- Job: the middle of a servo motor's case. It holds the stator, joins both end pieces and carries heat to the air.
- Datum: front seam, on the shaft axis; z runs rearwards, x sideways, y up. Rear seam at z = 89 mm.
- Stator: 168.25 ±0.06 mm across, 66 ±0.5 long, front at z = 15.5. A 4 mm pin, 80.5 below the axis, sets its angle.
- Front piece: bore 171, 5.3 deep. Rear piece: spigot 168.92, 5 long, with its own O-ring.
- Four M8 × 25 screws at each end, at (-48.5, 80.5) and every 90°. They pass through 8 mm in front and 5 mm behind.
- One 4 mm dowel at each end, at (83.5, -47.5).
- M12 cap heads, 18 across, stand on a 200 circle at 45°; stay inside a 180 square.
- Torque 48 Nm; -20 to 85 °C; coolant splash, IP65.
- 6,000 a year.

The outline is the same all along, so I extrude it in 6063-T6, saw it and bore it. The barrel is 176 mm across, with eight solid ridges from 41.5 to 55 mm off the centre lines. Four take the screws and a fifth the dowels, and they leave the M12 heads 6.7 mm of side room.

The stator seat is 168 H7, which gives 0.15 to 0.31 mm of interference. Heated to 150 °C, the housing drops over the stack to a shoulder. The wall round the stack is 4 mm. At -20 °C the tightest fit stresses it to about 160 MPa, close to yield, so the bore needs its H7.

Shrinking swells the ends, so both spigot diameters get their last cut afterwards. The front spigot has a groove for a 1.5 mm O-ring, squeezed 23%. The rear threads start 5 mm deep: with only 5 mm of metal under the heads, the screws would otherwise have little length to stretch.

The model, in CadQuery:

```python
"""Housing."""

from math import radians, tan
import cadquery as cq

CORE_DRAFT = 2.5  # default angle of slope(); nothing on this part uses it
FRAME = 180
FLANGE_T = 20
BARREL_D, HOUSING_L = 176, 89
RIDGE_IN, RIDGE_OUT, RIDGE_SLOPE, RIDGE_R = 41.5, 55, 15, 2.5
TIE_X = 48.5
TIE_Y = 80.5
TIE_D = 8
TIE_DEPTH = 20
TIE_DRILL, TIE_DRILLED, TIE_SINK = 6.8, 24, 9
TIE_FREE_D, TIE_FREE_L = 8.4, 5  # the rear threads begin so deep, which gives the screws 10 of length to stretch
DOWEL = (83.5, -47.5)
DOWEL_L = 10
DOWEL_OUT = 4
DOWEL_DRILL = 3.8
DOWEL_TIGHT = 3.97
STATOR_PIN_R = 80.5
LOBE_D = 8.5
EXTRUDED_BORE, FRONT_SPIGOT, REAR_SPIGOT, LEAD_IN = 164, 171, 169, 0.6
SPIGOT_L = 5
SPIGOT_PLAY = 0.08
GLAND_DEPTH = 1.15
GLAND_W = 2
GLAND_Z = 1
STATOR_D = 168
STACK_Z = 35.5


def slope(length, angle=CORE_DRAFT):
    return length * tan(radians(angle))


TIES = [(-TIE_X, TIE_Y), (-TIE_Y, -TIE_X), (TIE_X, -TIE_Y), (TIE_Y, TIE_X)]
STATOR_PIN = (0, -STATOR_PIN_R)


def turned(corners):
    """A round piece about Z from the corners (radius, z) of its half section."""
    return cq.Workplane("XZ").polyline(corners).close().revolve(360, (0, 0, 0), (0, 1, 0))


def hole(d, depth, drill=None, drilled=None):
    """A blind hole from z = 0 down, with the drill's point; a tapped one goes on at the drill's size."""
    drill, drilled = drill or d, drilled or depth
    step = [(drill / 2, -depth), (drill / 2, -drilled)] if drill < d else []
    return turned([(0, 0), (d / 2, 0), (d / 2, -depth), *step, (0, -drilled - 0.3 * drill)])


def flip(tool):
    return tool.rotate((0, 0, 0), (1, 0, 0), 180)


def case():
    """The barrel with its eight ridges."""
    top, foot = FRAME / 2, FRAME / 3
    ridge = (
        cq.Workplane("XY")
        .polyline([(RIDGE_IN - slope(top - foot, RIDGE_SLOPE), foot), (RIDGE_OUT, foot), (RIDGE_OUT, top), (RIDGE_IN, top)])
        .close()
        .extrude(HOUSING_L)
    )
    body = cq.Workplane("XY").circle(BARREL_D / 2).extrude(HOUSING_L)
    for side in (ridge, ridge.mirror("YZ")):
        for angle in (0, 90, 180, 270):
            body = body.union(side.rotate((0, 0, 0), (0, 0, 1), angle))
    return (
        body.edges("|Z")
        .filter(lambda e: min(abs(e.Center().x), abs(e.Center().y)) > 1)
        .fillet(RIDGE_R)
    )


def spigot_profile(bore):
    """Radius and distance from the seam along a spigot with its O-ring groove, from the tip to the seam."""
    r, groove = (bore - SPIGOT_PLAY) / 2, bore / 2 - GLAND_DEPTH
    return [(r - LEAD_IN, SPIGOT_L), (r, SPIGOT_L - LEAD_IN), (r, GLAND_Z + GLAND_W), (groove, GLAND_Z + GLAND_W), (groove, GLAND_Z), (r, GLAND_Z), (r, 0)]


SHOULDER_Z = STACK_Z - FLANGE_T
DOWEL_DEPTH = DOWEL_L - DOWEL_OUT + 0.5


def extruded_bore():
    """With the rib that holds the stator's pin"""
    rib = (
        cq.Workplane("XY")
        .center(0, -STATOR_PIN_R - LOBE_D / 2)
        .slot2D(2 * LOBE_D, LOBE_D, 90)
        .extrude(HOUSING_L, both=True)
    )
    return (
        cq.Workplane("XY")
        .circle(EXTRUDED_BORE / 2)
        .extrude(HOUSING_L, both=True)
        .cut(rib)
        .edges("|Z")
        .filter(lambda e: e.Center().y < -STATOR_PIN_R - 0.5)
        .fillet(1)
    )


def stator_seat(stock=0):
    """Radius and z from the stator's shoulder, past its lead-in, through the seat of the rear spigot."""
    seat, spigot, floor = STATOR_D / 2, REAR_SPIGOT / 2 - stock, HOUSING_L - SPIGOT_L - 0.5
    return [(seat, SHOULDER_Z), (seat, floor - 1.5), (spigot, floor), (spigot, HOUSING_L - 1.5 * LEAD_IN), (spigot + LEAD_IN, HOUSING_L)]


# The shrink fit swells the barrel, so both spigots get their last cut on a mandrel in the stator's bore; they are drawn and gauged as that cut leaves them, and it has no program here
housing = (
    case()
    .union(turned([(0, -SPIGOT_L), *[(r, -z) for r, z in spigot_profile(FRONT_SPIGOT)], (0, 0)]))
    .cut(extruded_bore())
    .cut(turned([(0, SHOULDER_Z), *stator_seat(), (0, HOUSING_L)]))
)

tie = hole(TIE_D, TIE_DEPTH, TIE_DRILL, TIE_DRILLED)
tie_free = hole(TIE_FREE_D, TIE_FREE_L)
sink_depth = (TIE_SINK - TIE_D) / 2
tie_sink = turned([(0, -sink_depth), (TIE_D / 2, -sink_depth), (TIE_SINK / 2, 0), (0, 0)])
for x, y in TIES:
    housing = (
        housing.cut(tie.translate((x, y, HOUSING_L - TIE_FREE_L)))
        .cut(flip(tie).translate((x, y, 0)))
        .cut(tie_free.translate((x, y, HOUSING_L)))
        .cut(tie_sink.translate((x, y, HOUSING_L)))
        .cut(flip(tie_sink).translate((x, y, 0)))
    )

dowel = hole(DOWEL_TIGHT, DOWEL_DEPTH, DOWEL_DRILL, DOWEL_DEPTH + 0.7)
housing = housing.cut(dowel.translate((*DOWEL, HOUSING_L))).cut(flip(dowel).translate((*DOWEL, 0)))

stator_pin = cq.Workplane("XY").center(*STATOR_PIN).circle(DOWEL_TIGHT / 2).extrude(SHOULDER_Z, both=True)
result = housing.cut(stator_pin)
```
